A motor tiller's blades turn in front of the operator's feet. Design the guard over the right-hand rotor. Datum: the rotor's axis at the machine's centre plane; x right, y forward, z up, in mm.
- Blade tips sweep a radius of 161, between x = 61 and 507.
- Cover from the frame, whose side face is at x = 69, out to at least x = 300, and back to at least y = -250; inside x = 125, back to y = -200 is enough.
- Fixing points, on the guard's upper face: at x = 86, (y, z) = (-64, 196), sloping 12° down to the rear, and (26, 199), sloping 8° down to the front. Also x = 86, 215 and 265 at (-176, 156), sloping 16° down to the rear. All take M6 screws.
- Thrown soil and stones, wet storage.
- Quantity: 4,000 a year.

I let the fixing points draw the side view: an arch of 260 mm radius through the two front ones, running into a hollow curve of 320 mm radius through the rear row. The arch's underside stays about 39 mm from the blade tips. The sheet spans x = 71 to 520 and y = -300 to 95, leaving 2 mm to the frame. Inside about x = 120 it is cut back to between y = -206 and 55.

That is wider than the x = 300 asked for, because the blades run on to x = 507. A guard that ended at 300 would leave their outer 207 mm turning bare, where a foot can reach them as the operator steps aside or turns the machine. This one runs 13 mm past them.

So wide a sheet can't hang from its inner side alone, as a push on the outer edge could bring it down on the blades. It has two further holes at x = 465, one in the rear row and one in line with the front point at (26, 199). The frame's designer is asked to carry them: the stay under the rear row grows by 200 mm at each end, to reach x = 481, and the lug under the front point becomes an arm to x = 481, of 30 x 20 x 3 mm angle with the 20 mm leg down. The arm passes 19 mm from the blade tips.

It is pressed from 1.2 mm DC01, which draws well and is light. A flat sheet so thin would drum and flex, so the front, rear and outer edges turn down into a 9 mm lip, and seven lengthwise beads stand 3 mm proud. The beads lie every 50 mm from x = 190 to 490, between and beside the screws, so that washers sit on plain sheet. The outer corners are rounded to 36 mm.

Seven 7 mm holes give the M6 screws some play against the welded frame. Powder coating follows pressing and piercing.

The part in CadQuery (millimetres):

```python
"""Right fender."""

import math

import cadquery as cq


def polar(centre, radius, angle):
    a = math.radians(angle)
    return (centre[0] + radius * math.cos(a), centre[1] + radius * math.sin(a))


fender_t = 1.2
fender_x = (71, 520)  # the blades end at 507
fender_y = (-300, 95)
fender_hole = 7
crest, arch_r, hollow_r, arch_end = (-10, 202), 260, 320, 26
arch_at = (crest[0], crest[1] - arch_r)
hollow_at = polar(arch_at, arch_r + hollow_r, 90 + arch_end)
outer_x = 465  # screws at the front and rear hold the outer edge off the blades
bead_x, stay_x, lug_x = range(190, 491, 50), (86, 215, 265, outer_x), 86
lug_places = [(polar(arch_at, arch_r, 90 + a), a) for a in (12, -8)]
stay_place = (polar(hollow_at, hollow_r, -90 + 16), 16)


def fender_line(drop, rear=3, front=30):
    """The fender's side view, lowered by drop, from a slope of rear degrees over the arch to one of front degrees."""
    hollow, arch = hollow_r + drop, arch_r - drop
    start = polar(hollow_at, hollow, rear - 90)
    return (
        cq.Workplane("YZ")
        .moveTo(*polar(start, 70, 180 + rear))
        .lineTo(*start)
        .threePointArc(
            polar(hollow_at, hollow, (rear + arch_end) / 2 - 90),
            polar(hollow_at, hollow, arch_end - 90),
        )
        .threePointArc(
            polar(arch_at, arch, 90 + (arch_end - front) / 2),
            polar(arch_at, arch, 90 - front),
        )
    )


def under_fender(drop):
    return (
        fender_line(drop)
        .vLineTo(100)
        .hLineTo(fender_y[0] - 20)
        .close()
        .extrude(fender_x[1] + 20)
    )


def fender_form(inset=0):
    """What lies under the fender's upper face, or under its lower face."""
    x, (rear, front), bead_r = fender_x[1] - inset, fender_y, 14
    form = (
        cq.Workplane("XY")
        .moveTo(10, rear + inset)
        .rect(x - 10, front - rear - 2 * inset, centered=False)
        .extrude(300)
        .edges("|Z")
        .fillet(36 - inset)
        .intersect(under_fender(inset))
    )
    # the upper rim
    form = (
        form.faces()
        .filter(lambda f: abs(f.normalAt().z) < 0.01)
        .edges()
        .filter(lambda e: e.BoundingBox().zmin > 110)
        .fillet(6 - inset)
    )

    nose_at = polar(arch_at, arch_r - bead_r + 3 - 70, 80)
    path = (
        fender_line(bead_r - 3, 9, 10)
        .threePointArc(polar(nose_at, 70, 80 - 11), polar(nose_at, 70, 80 - 22))
        .wire()
    )
    start, along = path.val().startPoint(), path.val().tangentAt(0)
    bead = (
        cq.Workplane(cq.Plane(start, along.cross(cq.Vector(1, 0, 0)), along))
        .circle(bead_r - inset)
        .sweep(path, transition="transformed")
    )
    for across in bead_x:
        form = form.union(bead.translate((across, 0, 0)))
    return form


fender_holes = [(lug_x, place) for place in lug_places] + [(x, stay_place) for x in stay_x]
fender_holes.append((outer_x, lug_places[1]))


def on_fender(x, place):
    """A workplane on the fender's upper face, with z standing out of it."""
    (y, z), lean = place
    return cq.Workplane(cq.Plane((x, y, z), (1, 0, 0), (0, *polar((0, 0), 1, 90 + lean))))


inner, outer = fender_x
plan = (
    cq.Workplane("XY")
    .polyline([
        (inner, -206), (116, -206), (124, -310), (outer + 5, -310),
        (outer + 5, 105), (125, 105), (125, 55), (inner, 55),
    ])
    .close()
    .extrude(300)
    .edges("|Z")
    .edges(cq.selectors.BoxSelector((inner - 1, -207, -1), (126, 56, 301)))
    .fillet(8)
)
piece = fender_form().cut(fender_form(fender_t)).cut(under_fender(9)).intersect(plan)
for x, place in fender_holes:
    piece = piece.cut(on_fender(x, place).circle(fender_hole / 2).extrude(4, both=True))

result = piece
```
